A laboratory robot's vial gripper has a small feeler, a light sensor and springs that need covering from fingers and wiping cloths. The cover goes on last, lowered from above past the fitted finger.

Millimetres from the held vial's axis, 2 mm below its cap; x toward the arm, y across, z up.

- Gripper body: flat back at x = 6.5, spanning y −4.5 to 28 and z 28 to 54. Two posts end at x = −4.8, at (y, z) = (3.5, 49.5) and (23, 32.5), with pilots for 2.2 screws.
- Sensor: reaches x = −4.5.
- Finger: blade's inner face at x = −7.9; its top swings 1.5 inward. Its pivot lug, y −1 to 2 and z 29.8 to 35.2, joins it to the mechanism.
- Finger spring: 4 across, along x at y = −1.5, z = 45.
- Feeler: hangs down to the vial's cap. Its hub, 4.8 across at (y, z) = (8.5, 31.5), ends at x = −4.6, and only the cover's front wall keeps it on its pivot.

It carries no working load. It is wiped with 70% ethanol, and 3,000 are needed a year.

Between the sensor and the finger's swinging top there is only about 1.9 mm for the front wall. I made it 1.5 mm thick, from x = −4.8 to −6.3, so it also seats directly on the body's two posts. The other walls are 1.5 mm as well, which suits an even moulding.

The finger's lug and spring pass through this wall and are already in place when the cover comes down. Their slot is therefore open at the lower edge. It rises to z = 47.5 at the spring, 0.5 mm above the coil, but only to 36.5 over the rest of the lug's width. The underside is open too, for the feeler.

PC-ABS is moulded in a tool that opens along x, with no slides. The core forms the open underside, and the faces there flare by 3° where it shuts on the cavity. Ethanol wiping is to be tested on first samples. The cover also has a side wall that runs down to z = 16.5, a short tongue below the front wall, a small window and a pip on top.

The model, in CadQuery:

```python
"""Gripper cover. x and z are the brief's; y is 14.5 less, so the held vial's axis lies at y = -14.5."""

import math

import cadquery as cq

SHUT_OFF = 3
BACK_IN = 6.5
HOOD_OUT = -6.3
HOOD_T = 1.5
HOOD_BOX, HOOD_SCREWS = (-20, 14, 27.5, 54.5), [(-11, 49.5), (8.5, 32.5)]
HOOD_TONGUE, HOOD_PIP = (-7, 3, 23.5, HOOD_BOX[2] + 0.5), (-18.5, -14.5, HOOD_BOX[3] - 0.5, HOOD_BOX[3] + 1.3)
JAW_SPRING_AT = (-16, 45)


def pad(u0, u1, v0, v1, start, end, draft=0):
    """Extrudes a rectangle from start to end along X; the sides lean in by draft."""
    return (
        cq.Workplane("YZ", origin=(start, 0, 0))
        .center((u0 + u1) / 2, (v0 + v1) / 2)
        .rect(u1 - u0, v1 - v0)
        .extrude(end - start, taper=draft)
    )


def flare(u0, u1, v0, v1):
    """Widens from the given rectangle at the inner wall to the open back."""
    inner = HOOD_OUT + HOOD_T
    g = (BACK_IN - inner) * math.tan(math.radians(SHUT_OFF))
    return pad(u0 - g, u1 + g, v0 - g, v1 + g, BACK_IN, inner, SHUT_OFF)


def hood_room():
    """It flares at the open lower side and behind the tongue, where the core shuts on the cavity"""
    front, rear, low, top = HOOD_BOX
    return (
        pad(front + HOOD_T, rear - HOOD_T, low - 0.3, top - HOOD_T, BACK_IN, HOOD_OUT + HOOD_T, 0.6)
        .union(flare(front + HOOD_T + 0.2, rear - HOOD_T - 0.2, low - 0.3, low + 0.5))
        .union(flare(*HOOD_TONGUE))
    )


front, rear, low, top = HOOD_BOX
outline = (
    cq.Sketch()
    .polygon([
        (rear, low), (rear, top), (front, top), (front, 16.5),
        (front + HOOD_T + 0.2, 16.5), (front + HOOD_T + 0.2, low), (rear, low),
    ])
    .vertices()
    .fillet(0.5)
)
windows = (
    cq.Workplane("YZ", origin=(HOOD_OUT, 0, 0))
    .pushPoints(HOOD_SCREWS)
    .circle(2.4 / 2)
    .extrude(HOOD_T)
    .union(pad(5, 8, 37, 42, HOOD_OUT, HOOD_OUT + HOOD_T))
    .union(pad(-18.3, -13.6, low - 1, JAW_SPRING_AT[1] + 2.5, HOOD_OUT, HOOD_OUT + HOOD_T))
    .union(pad(-14, -11.8, low - 1, 36.5, HOOD_OUT, HOOD_OUT + HOOD_T))
)
hood = (
    cq.Workplane("YZ", origin=(BACK_IN, 0, 0))
    .placeSketch(outline)
    .extrude(HOOD_OUT - BACK_IN, taper=0.6)
    .cut(hood_room())
    .union(pad(*HOOD_TONGUE, HOOD_OUT, HOOD_OUT + HOOD_T))
    .union(pad(*HOOD_PIP, -2, 2))
    .cut(windows)
)

result = hood
```
